Four corner posts hold the two end plates of a board-carrying cage 545 mm apart. At each end one M5 x 20 screw comes in on the post's axis, after passing 2.7 mm of plate and washer. Stay within 12 mm of that axis sideways: the plates' outline lies on one side and a sliding wall passes on the other. That wall has only 0.4 mm of running room between the plates, so a post's length may vary by no more than 0.21 mm either way. When a full rack is lifted askew, one post may carry 130 N in tension. Posts see hands, isopropanol and up to 80 °C, and should conduct at their ends. Volume: 40,000 a year.

A constant section with a screw at each end suits an extrusion, sawn to 545 ±0.21 mm in matched sets. The material is 6063-T6, bare at the ends so that it conducts.

The post is a 20 mm square tube, 10 mm from axis to face against the 12 allowed. Its 1.3 mm walls alone have about 97 mm² of metal, so 130 N gives 130 / 97 = 1.3 MPa. Strength therefore does not set the section; the screw does.

A web across the middle carries a 7.4 mm round port with a 4.2 mm core, tapped M5 for 20 mm at each end. The screw uses 17.3 mm of that. The port is open through a 60 degree gap, so the die needs no third core. Shallow flutes, 0.15 mm deep, run along all four faces.

The part in CadQuery (millimetres):

```python
"""Post."""

import cadquery as cq
from math import pi, tan

HEIGHT = 563
M5 = 5
M5_CORE = 4.2
RIM = 9
INSIDE = HEIGHT - 2 * RIM
POST = 20
FLUTES, FLUTE_R, FLUTE_DEPTH = (-7.5, -5.5, 5.5, 7.5), 2, 0.15
POST_WALL, PORT_D, PORT_THREAD = 1.3, 7.4, 20

hollow = POST - 2 * POST_WALL
bore = cq.Workplane("XY").rect(hollow, hollow).extrude(INSIDE).edges("|Z").fillet(0.5)
post = cq.Workplane("XY").rect(POST, POST).extrude(INSIDE).edges("|Z").fillet(1).cut(bore)

flute_x = POST / 2 + FLUTE_R - FLUTE_DEPTH
for y in FLUTES:
    flutes = (
        cq.Workplane("XY")
        .pushPoints([(flute_x, y), (-y, flute_x), (-flute_x, -y), (y, -flute_x)])
        .circle(FLUTE_R)
        .extrude(INSIDE)
    )
    post = post.cut(flutes)

# Open screw port on a web
slot = (
    cq.Workplane("XY")
    .polyline([(0, 0), (M5 * tan(pi / 6), M5), (-M5 * tan(pi / 6), M5)])
    .close()
    .extrude(INSIDE)
)
port = (
    cq.Workplane("XY")
    .rect(hollow, POST_WALL)
    .extrude(INSIDE)
    .union(cq.Workplane("XY").circle(PORT_D / 2).extrude(INSIDE))
    .cut(cq.Workplane("XY").circle(M5_CORE / 2).extrude(INSIDE))
    .cut(slot)
)
post = post.union(port)

for z in (0, INSIDE - PORT_THREAD):
    post = post.cut(cq.Workplane("XY", origin=(0, 0, z)).circle(M5 / 2).extrude(PORT_THREAD))

result = post
```
